- Closes the right-hand end of a 63 mm air cylinder and leads air into it. Sizes are from the cylinder's axis at the housing's flat end face, y across and z up.
- End face: y -47 to 36, z -44 to 43.5. The cap stays within this outline.
- Air arrives through a 3.5 mm gallery at y -29, z -19.5.
- Threads for four M6 screws: y ±26.5, z ±29.
- Seal: one moulded ring of 2 mm cord. It follows a 33.4 mm radius round the bore, with a lobe of 4.2 mm radius round the gallery.
- The piston's boss, 23 mm across, comes up to 11.1 mm past the end face.
- Pressure: 8 bar inside the seal, 0.8 × π × 33.4² = 2.8 kN.
- Length available: 40 mm.
- Plant rooms, 0 to 50 °C, splashed.
- 6,000 a year.

The piston's boss comes 11.1 mm past the end face, so a flat plate would need to be thick all over. A dome gives that room with a thin wall, and die casting in A380 forms it together with the pockets and air way.

- **Dome:** 64 mm across, so it clears the screw heads. The cap is 23.5 mm long and hollow to 20 mm, with walls of about 3.5 mm.
- **Plate:** 9 mm thick, with flat seats for the screw heads. Each screw carries 2,800 / 4 = 700 N.
- **Pockets:** three slots, 5.5 mm deep, thin the plate's edges toward the other walls, so that the casting cools evenly.
- **Seal groove:** 1.55 mm deep, which squeezes the 2 mm cord by 22.5%.
- **Air way:** a slot up to 4.5 mm deep joins the gallery to the hollow. It lies inside the seal's lobe, so it needs no seal of its own.
- **Draft:** 1.5° on the plate's outside, for release from the die.

The part in build123d (millimetres):

```python
"""Right cap."""

from collections import namedtuple
from build123d import *

Holes = namedtuple("Holes", "name places along d depth kind thread", defaults=("drill", 0))
X = Vector(1, 0, 0)
BASE = (Align.CENTER, Align.CENTER, Align.MIN)
SIDES = (-1, 1)
G14 = 13.157  # ISO 228 G1/4 air ports
THREADS = {3: (0.5, 2.5), 5: (0.8, 4.2), 6: (1, 5), G14: (1.337, 11.8)}  # pitch, tap drill
UNDER = -44
ROOF = 43.5
SIDE = 36
PAD = -47
SECTION = [(-33, UNDER, 2), (33, UNDER, 2), (33, -39.5, 1), (SIDE, -38, 2), (SIDE, 36, 2), (23, 36, 1.5), (22, ROOF, 2), (-22, ROOF, 2),
           (-23, 36, 1.5), (-SIDE, 36, 2), (-SIDE, 8.5, 4), (PAD, 6, 2), (PAD, -38, 2), (-34, -39, 1)]  # y, z, corner radius
PAD_Z = -16
GALLERY, GALLERY_D = (-29, -19.5), 3.5  # leads air to both ends
CAP_SCREWS = [(s * 26.5, t * 29) for s in SIDES for t in SIDES]
CAP_T, CAP_SEAT, CAP_WING, DOME_D, DOME_RIM_D, DOME_H, CROWN, CAP_WALL = 9, 8.5, 7.6, 64, 61, 20.5, 3, 3.5
SEAL_R = 33.4
LOBE_R = 4.2
SEAL_GROOVE = (2.5, 1.55)
CAP_HOLES = Holes("screw holes", [(0, y, z) for y, z in CAP_SCREWS], X, 6.6, CAP_T + 0.5)


def drill(*sets):
    for h in sets:
        with Locations(*[Plane(p, z_dir=h.along) for p in h.places]):
            Cylinder((THREADS[h.d][1] if h.thread else h.d) / 2, h.depth, align=BASE, mode=Mode.SUBTRACT)
            if h.thread:
                Cylinder(h.d / 2, h.thread, align=BASE, mode=Mode.SUBTRACT)


def housing_section():
    with BuildSketch() as section:
        Polygon(*[p[:2] for p in SECTION], align=None)
        for y, z, radius in SECTION:
            fillet(section.vertices().sort_by_distance((y, z))[0], radius)
    return section.sketch


def seal_line():
    """The cap seal runs round the bore, and round the gallery in a lobe."""
    with BuildSketch() as line:
        Circle(SEAL_R)
        with Locations(GALLERY):
            Circle(LOBE_R)
        fillet(line.vertices().filter_by(lambda v: v.X < 0), 2.5)
    return line.face()


def cap_casting(stock=0):
    r, rim = DOME_D / 2, DOME_RIM_D / 2
    with BuildPart() as cap:
        with BuildSketch(Plane.YZ):
            add(housing_section())
        extrude(amount=CAP_T, taper=1.5)
        fillet(cap.edges().group_by(Axis.X)[-1], 1.2)
        if stock:
            extrude(cap.faces().sort_by(Axis.X)[0], stock)
        for wall, start, mode in ((0, CAP_T, Mode.ADD), (CAP_WALL, -1, Mode.SUBTRACT)):
            with BuildSketch() as dome:
                with BuildLine():
                    Polyline((DOME_H + CROWN - wall, 0), (start, 0), (start, r - 0.7 * wall), (DOME_H - wall, rim - wall))
                    TangentArc((DOME_H + CROWN - wall, 0), (DOME_H - wall, rim - wall), tangent=(0, 1))
                make_face()
                fillet(dome.vertices().sort_by_distance((DOME_H, rim))[0], 2)
            revolve(axis=Axis.X, mode=mode)
        fillet(cap.edges().filter_by(GeomType.CIRCLE).filter_by(lambda e: abs(e.radius - r) < 0.01), 1.5)
        with BuildSketch(Plane.XY):  # the wing beyond y -36 stands back to 7.6
            Polygon((CAP_T, 2 - SIDE), (CAP_WING, -SIDE), (CAP_WING, PAD), (CAP_T, PAD), align=None)
        extrude(amount=-UNDER, both=True, mode=Mode.SUBTRACT)
        with BuildSketch(Plane.YZ.offset(CAP_T)):  # seats for the screw heads
            with Locations(*CAP_SCREWS):
                Circle(5.6)
        extrude(amount=CAP_SEAT - CAP_T, mode=Mode.SUBTRACT)
        with BuildSketch(Plane.YZ.offset(-1)):  # pockets that keep the walls even
            with Locations((0, 38.7), (0, -39)):
                SlotOverall(36, 4.5)
            with Locations((-41.2, PAD_Z)):
                SlotOverall(38, 6, rotation=90)
        extrude(amount=6.5, taper=5, mode=Mode.SUBTRACT)
        fillet(cap.edges().filter_by_position(Axis.X, 5.4, 5.6), 1)
        with BuildSketch(Plane.YZ.offset(-1)):  # air way from the gallery
            SlotCenterPoint(Vector(GALLERY) * 0.8, GALLERY, GALLERY_D + 0.5)
        extrude(amount=5.5, taper=5, mode=Mode.SUBTRACT)
    return cap.part


with BuildPart() as cap:
    add(cap_casting())
    with BuildSketch(Plane.YZ):
        add(offset(seal_line(), SEAL_GROOVE[0] / 2, mode=Mode.PRIVATE))
        add(offset(seal_line(), -SEAL_GROOVE[0] / 2, mode=Mode.PRIVATE), mode=Mode.SUBTRACT)
    extrude(amount=SEAL_GROOVE[1], mode=Mode.SUBTRACT)
    drill(CAP_HOLES)

result = cap.part
```
